A fibre cord hangs from its plug by aramid yarn, and this part clamps that yarn to the plug's brass post and steadies the cord's jacket behind it. Measured from the post's shoulder, the post is 3.6 mm in diameter and 5.0 mm long, with shallow grooves; the yarn lies 0.1 mm thick on it. The 2.8 mm jacket begins at 6.0 mm. A 0.9 mm buffered fibre inside the jacket must stay free to slide about 1 mm. The part waits on the jacket until the fibre is bonded, then moves forward. It must fit under a soft boot, whose bore narrows from 5.0 mm at 0.5 mm to 2.8 mm at 19.0 mm, and hold 300 N. Yearly need: 400,000.

The part has to deform once and stay put, so it is ductile brass C260, cold-formed with an even 0.35 mm wall and tinned. It is drawn as crimped.

The front 5.0 mm closes to a 3.8 mm bore: the 3.6 mm post plus 0.1 mm of yarn on each side. Over that length the 300 N is a mean shear of 300 / (π × 3.6 × 5) = 5.3 MPa at the post, and the grooves add bite.

A 1.0 mm cone leads down to a 2.7 mm tail, which covers 3.5 mm of jacket. It squeezes the 2.8 mm jacket by only 0.1 mm, enough to steady it without pinching the fibre that must slide inside.

The outside is 4.5 mm at the front and 3.4 mm at the tail, so it fits the boot's narrowing bore; at 5.0 mm the two just touch. Total length is 9.5 mm.

CAD program (CadQuery, mm):

```python
"""FC crimp sleeve."""

import cadquery as cq

CORD_D = 2.8
YARN, JACKET_BITE = 0.1, 0.1  # aramid under a crimp, and the crimp's squeeze on the jacket
FC_POST_D = 3.6
FC_POST_L = 5.0
FC_SLEEVE_WALL, FC_SLEEVE_L, SLEEVE_CONE = 0.35, 9.5, 1.0


def spin(outline):
    """Revolves an outline, closed on the axis, about Z."""
    points = [(0, outline[0][1]), *outline, (0, outline[-1][1])]
    return (
        cq.Workplane("XZ")
        .polyline([(d / 2, z) for d, z in points])
        .close()
        .revolve(360, (0, 0), (0, 1))
    )


def sleeve_outlines(post_d, post_l, wall, length):
    """Outside and inside of a stepped sleeve, as crimped on the yarn and on the jacket."""
    # the crimp leaves a hexagon and is drawn round
    tail_bore = CORD_D - JACKET_BITE
    inside = [(post_d + 2 * YARN, 0), (post_d + 2 * YARN, post_l), (tail_bore, post_l + SLEEVE_CONE), (tail_bore, length)]
    return [(d + 2 * wall, z) for d, z in inside], inside


def hollow(outside, inside):
    return spin(outside).cut(spin(inside))


FC_SLEEVE = sleeve_outlines(FC_POST_D, FC_POST_L, FC_SLEEVE_WALL, FC_SLEEVE_L)

result = hollow(*FC_SLEEVE)
```
